Glass-covered solar strings must be mounted on a satellite's cone, and this piece carries them as one panel that can be built on the bench and then bonded on.

The cone's skin has a radius of 396.4 mm at its wide edge and leans in 36.4° from vertical. Distances are along the slope from that edge. Guard wires leave free the space from 3.4 to 196.5 mm; at the sides, their centrelines lie 39.3° from the panel's middle and they are 4 mm thick.

The panel takes 17 strings of 178 × 20 mm and one of 178 × 10.5 mm, side by side, from 8 to 186 mm. They are flat and must not be bent. A cable bush of 4 mm passes through panel and skin at 190.5 mm, 2.1° off the middle. The strings need an insulated surface. Vacuum, sun and shadow. Sixteen satellites a year with four panels each: 64.

Flat glass on a round cone calls for flats. I divide the panel into 18 of them, 4.15° each, one for every string. At the strings' narrow end a flat is 20.7 mm wide, just enough for a 20 mm string.

The sheet is aluminium 5052-H32, 0.91 mm thick, laser-cut and creased 17 times by about 3.3° on the brake. It bends without cracking and expands with an aluminium skin. Each flat touches the cone along its middle. The creases stand about 0.2 mm off and the outer edges about 0.5 mm, which the bonding silicone fills.

The panel runs from 4 to 195 mm along the slope. Its two corners at the wide end stand off the cone and so reach down to 3.7 mm, which clears the guard wire by 0.4 mm. If the panel started at 3.5 mm, they would reach down to 3.2 mm and foul the wire by just under 0.1 mm. The outermost flats are 1° wider, as a margin beside the strings. That makes 76.7° in all, and leaves at least 2.6 mm to the side wires. The 4 mm hole for the bush is cut with the outline. Lacquer insulates the surface under the strings.

The model, in build123d:

```python
"""Upper backing."""

from math import atan2, cos, degrees, radians, sin
from build123d import *

LID_Z = 747
LID_T = 13
JOINT_Z = LID_Z + LID_T
BELL_FLANGE_T = 8
WALL_Z = JOINT_Z + BELL_FLANGE_T
WALL_TOP = 1390
HEAD_RING_T = 16
DOME_Z = WALL_TOP + HEAD_RING_T
STANDOFF_H = 7
SHIM_T = 2
SKIN = 1.21
BELT_R = 398
BELT_Z = 973
BELT_TOP = 1215
LAP_PLAY = 0.4
LAP_R = BELT_R - SKIN - LAP_PLAY
LOWER_Z = WALL_Z + STANDOFF_H
LOWER_R = 231
UPPER_Z = DOME_Z + SHIM_T + STANDOFF_H
UPPER_R = 249
LOWER_SLOPE = degrees(atan2(LAP_R - LOWER_R, BELT_Z - LOWER_Z))
UPPER_SLOPE = degrees(atan2(LAP_R - UPPER_R, UPPER_Z - BELT_TOP))
BACKING = 0.91
FACETS, FACET_ARC, FACET_MARGIN = 18, 4.15, 1
FACET_AZ = [(k - (FACETS - 1) / 2) * FACET_ARC for k in range(FACETS)]
UPPER_PANEL = (4, 195)  # the outer corners stand off the cone, and so reach down to 3.7
UPPER_STRING = (8, 186)
LEAD_HOLE = 4
LEAD_AZ = FACET_AZ[FACETS // 2]


def at(az, r, z, v=0):
    """A place at an azimuth, x pointing outward; v is sideways."""
    return Rot(0, 0, az) * Pos(r, v, z)


def cone_point(upper, s, lift=0):
    """Radius and height of a cone's skin, s along the slope from its wide edge."""
    a, way = (radians(UPPER_SLOPE), 1) if upper else (radians(LOWER_SLOPE), -1)
    return LAP_R - s * sin(a) + lift * cos(a), (BELT_TOP if upper else BELT_Z) + way * (s * cos(a) + lift * sin(a))


def on_cone(upper, az, s, lift=0, v=0):
    return at(az, *cone_point(upper, s, lift), v) * Rot(0, 90 - UPPER_SLOPE if upper else 90 + LOWER_SLOPE, 0)


def section(*points):
    """A half section (radius, height) about Z."""
    with BuildSketch(Plane.XZ) as sketch:
        Polygon(*points, align=None)
    return sketch.sketch


def drilled(places, d, depth):
    with Locations(*places):
        Hole(d / 2, depth)


UPPER_LEAD_S = (UPPER_PANEL[1] + UPPER_STRING[1]) / 2
upper = True
span = UPPER_PANEL
lead = UPPER_LEAD_S

own = Pos(0, 0, -(BELT_TOP if upper else BELT_Z))
corners = [cone_point(upper, s, lift) for s, lift in ((span[0], 0), (span[1], 0), (span[1], BACKING), (span[0], BACKING))]

def flat(before, after):
    with BuildPart() as piece:
        extrude(section(*corners).moved(own), 30, both=True)
        split(bisect_by=Plane.XZ.rotated((0, 0, after)), keep=Keep.TOP)
        split(bisect_by=Plane.XZ.rotated((0, 0, -before)), keep=Keep.BOTTOM)
    return piece.part

half = FACET_ARC / 2
flats = [flat(half + FACET_MARGIN, half), *[flat(half, half)] * (FACETS - 2), flat(half, half + FACET_MARGIN)]
with BuildPart() as backing:
    add([piece.moved(Rot(0, 0, az)) for piece, az in zip(flats, FACET_AZ)])
    drilled([own * on_cone(upper, LEAD_AZ, lead)], LEAD_HOLE, 2 * BACKING)

result = backing.part
```
